- Housing of an air-driven gripper with two swinging jaws. Datum: its mounting shoulder and centre line.
- Behind the shoulder: a 10 mm tooling clamp, 22 mm deep; the shank fills the first 15 mm, and an extension screwed into the rear port leads the air out. Alternatively, two M4 screws 16 mm apart, 4 mm ahead.
- Jaws: 8 mm thick, on 3 x 15 mm dowels 10 mm each side of centre, 29.5 mm ahead. Tips at 65 mm; at least 20 mm must stand free.
- Jaw stops: tails land 10 mm from centre when open; heels land 23 mm ahead after 18 degrees.
- Pistons: two, opposed across the width, 13.5 mm ahead, with 12 mm lip seals. Inner faces rest 0.6 mm from centre; stroke 5.5 mm. Seals begin 1.25 mm behind those faces.
- Air: up to 8 bar between the pistons, through M5 at the rear or on the face.
- Tip load: 20 N sideways.
- Must pass a 40 x 25 mm opening.
- 1,500 a year.

Everything is set out around two cylinders across the width. With 12 mm bores, a thickness of 15 mm leaves 1.5 mm of wall, and 8 bar gives 0.8 × 6 / 1.5 = 3.2 MPa. A 1 mm web with a 9 mm hole stays between them. It stops the pistons before their seals reach the 2.5 mm air drilling, which links both ports.

An 8.2 mm slot takes the jaws and leaves cheeks of 3.4 mm to guide them. The core left around the cylinders forms the stops, 10 mm from centre and 23 mm ahead. Lead-ins at the bores protect the seals' lips. The dowel holes are 3.01 mm in the front cheek and 2.98 mm in the back one, so only the back one is pressed. These are finished sizes, and the holes must be plugged for anodising: the coat that adds 0.03 mm to the shank would close the front hole to 2.98 mm, and the dowel would be pressed there too.

I turn nose and shank from 30 mm 6061 bar, then mill flats, slot and bores. The shank is 9.95 mm to leave room for hard anodising, which gives the cylinders their wearing surface. At 42 mm long, the body leaves 23 mm of jaw free.

The model, in build123d:

```python
"""Body."""

from math import radians, sqrt, tan
from build123d import *

M5, M5_PITCH = 5, 0.8
M5_CORE = M5 - M5_PITCH
BREAK = 0.3                     # chamfer at mouths and edges
LEAD = 0.5                      # chamfer that leads a fit in
POINT = 140                     # drill point
BODY_D, BODY_T, BODY_L, NOSE_R, SHOULDER_EDGE = 30, 15, 42, 9, 0.8
SHANK_D, SHANK_L = 9.95, 15     # 9.98 with its hard coat, for the standard 10 mm tooling clamp
FIX_D, FIX_PITCH, FIX_Z = 4.3, 16, 4        # clearance for two M4 screws
PORT_Z = 4.8                    # both air ports are M5
PORT_THREAD, PORT_DRILL = 6.6, 9            # depths
AIRWAY_D = 2.5
BORE_D, BORE_Z = 12, 13.5       # a cylinder from each side, hard anodised and greased
WEB_T, WEB_BORE = 1, 9          # the ring between them stops each piston before its seal can reach the airway
BORE_MOUTH, BORE_LEAD = 13, 30  # the seals' lead-in starts this far out, so that it runs all round the mouth; its angle
SLOT_W = 8.2
SLOT_LEAD = 0.4                 # leads the jaws in between the cheeks
CORE_X, CORE_Z, CORE_BEVEL = 10, 23, 2      # the core round the bore stops the jaws both ways
CORE_LEAD = 0.3                 # a second lead-in takes the seals' lips under the core's edge
PIVOT_X, PIVOT_Z = 10, 29.5
PIN_GUIDE, PIN_SEAT = 3.01, 2.98
FIX_MOUTH = 0.2                 # chamfer at the fixing holes
UP = (Align.CENTER, Align.CENTER, Align.MIN)
DOWN = (Align.CENTER, Align.CENTER, Align.MAX)
CHEEK_X = sqrt(BODY_D ** 2 - SLOT_W ** 2) / 2
FIX_HOLES = [(side * FIX_PITCH / 2, FIX_Z) for side in (-1, 1)]
PIVOTS = [(side * PIVOT_X, PIVOT_Z) for side in (1, -1)]


def corners(sketch, *points):
    """The vertices of a sketch that lie at the given points."""
    return [sketch.vertices().sort_by_distance((x, y, 0))[0] for x, y in points]


def section(points):
    """Half the section of a round piece about z, from (radius, z) points."""
    with BuildSketch(Plane.XZ) as half:
        Polygon(*points, align=None)
    return half.sketch


def drilled(d, depth):
    """The room that a drill leaves below z = 0, with its point."""
    with BuildPart() as room:
        revolve(section([(0, 0), (d / 2, 0), (d / 2, -depth), (0, -depth - d / 2 / tan(radians(POINT / 2)))]), Axis.Z)
    return room.part


def mouth(d, size):
    """A 45 degree chamfer at the mouth of a hole that goes down from z = 0."""
    with BuildPart() as room:
        Cone(d / 2, d / 2 + size, size, align=DOWN)
    return room.part


def air_port(thread_depth=PORT_THREAD, drill_depth=PORT_DRILL):
    """An M5 port that goes down from z = 0."""
    with BuildPart() as room:
        add(drilled(M5_CORE, drill_depth))
        Cylinder(M5 / 2, thread_depth, align=DOWN)
        add(mouth(M5, BREAK))
    return room.part


def broad_face(y):
    """A face that is square to y and looks away from the middle; on it, points are (x, z) at -y and (x, -z) at +y."""
    return Plane((0, y, 0), x_dir=(1, 0, 0), z_dir=(0, 1 if y > 0 else -1, 0))


CORE = [(CORE_X, BORE_Z), (CORE_X, CORE_Z - CORE_BEVEL), (CORE_X - CORE_BEVEL, CORE_Z)]


def core_lead():
    """The lead-in between the cheeks, which goes down from the core's side at z = 0."""
    with BuildPart() as room:
        Cone(BORE_D / 2, BORE_D / 2 + CORE_LEAD, CORE_LEAD / tan(radians(BORE_LEAD)), align=DOWN)
        Box(BORE_D, SLOT_W, BORE_D, align=(Align.MIN, Align.CENTER, Align.MAX), mode=Mode.INTERSECT)
    return room.part


r, shank = BODY_D / 2, SHANK_D / 2
with BuildPart() as body:
    with BuildSketch(Plane.XZ) as half:
        Polygon((0, -SHANK_L), (shank - LEAD, -SHANK_L), (shank, LEAD - SHANK_L), (shank, 0), (r - SHOULDER_EDGE, 0),
                (r, SHOULDER_EDGE), (r, BODY_L), (0, BODY_L), align=None)
        fillet(corners(half, (r, BODY_L)), NOSE_R)
    revolve(axis=Axis.Z)
    Box(2 * BODY_D, BODY_T, 4 * BODY_L, mode=Mode.INTERSECT)
    # The slot for the jaws leaves two cheeks and the core
    with BuildSketch(Plane.XZ):
        Polygon((0, CORE_Z), *CORE[::-1], (BODY_D, BORE_Z), (BODY_D, 2 * BODY_L), (0, 2 * BODY_L), align=None)
        mirror(about=Plane.YZ)
    extrude(amount=SLOT_W / 2, both=True, mode=Mode.SUBTRACT)
    # Lead-ins for the jaws, along the cheeks' edges
    with BuildSketch(Plane.XY.offset(BORE_Z)):
        x, y = CHEEK_X - SLOT_LEAD, SLOT_W / 2
        Polygon((x, -y), (r, x - r - y), (r, y + r - x), (x, y), align=None)
        mirror(about=Plane.YZ)
    extrude(amount=BODY_L, mode=Mode.SUBTRACT)
    # The two cylinders, the hole in the web between them, and a lead-in at each mouth
    with Locations(*[Plane((0, 0, BORE_Z), z_dir=(side, 0, 0)) for side in (-1, 1)]):
        Cylinder(WEB_BORE / 2, WEB_T, align=UP, mode=Mode.SUBTRACT)
        with Locations((0, 0, WEB_T / 2)):
            Cylinder(BORE_D / 2, BODY_D, align=UP, mode=Mode.SUBTRACT)
        with Locations((0, 0, BORE_MOUTH)):
            Cone(BORE_D / 2, BORE_D / 2 + r * tan(radians(BORE_LEAD)), r, align=UP, mode=Mode.SUBTRACT)
    with Locations(*[Plane((side * CORE_X, 0, BORE_Z), x_dir=(0, 0, 1), z_dir=(side, 0, 0)) for side in (-1, 1)]):
        add(core_lead(), mode=Mode.SUBTRACT)
    # Both ports feed the room between the pistons
    with Locations(Plane((0, 0, -SHANK_L), z_dir=(0, 0, -1)), broad_face(-BODY_T / 2).location * Pos(0, PORT_Z)):
        add(air_port(), mode=Mode.SUBTRACT)
    with Locations((0, 0, -SHANK_L)):
        Cylinder(AIRWAY_D / 2, SHANK_L + BORE_Z, align=UP, mode=Mode.SUBTRACT)
    # Fixing holes and pin seats
    for side, pin_hole in ((-1, PIN_GUIDE), (1, PIN_SEAT)):
        for holes, d, edge in ((FIX_HOLES, FIX_D, FIX_MOUTH), (PIVOTS, pin_hole, BREAK)):
            with Locations(broad_face(side * BODY_T / 2)), Locations(*[(x, -side * z) for x, z in holes]):
                Cylinder(d / 2, BODY_T / 2, align=DOWN, mode=Mode.SUBTRACT)
                add(mouth(d, edge), mode=Mode.SUBTRACT)

result = body.part
```
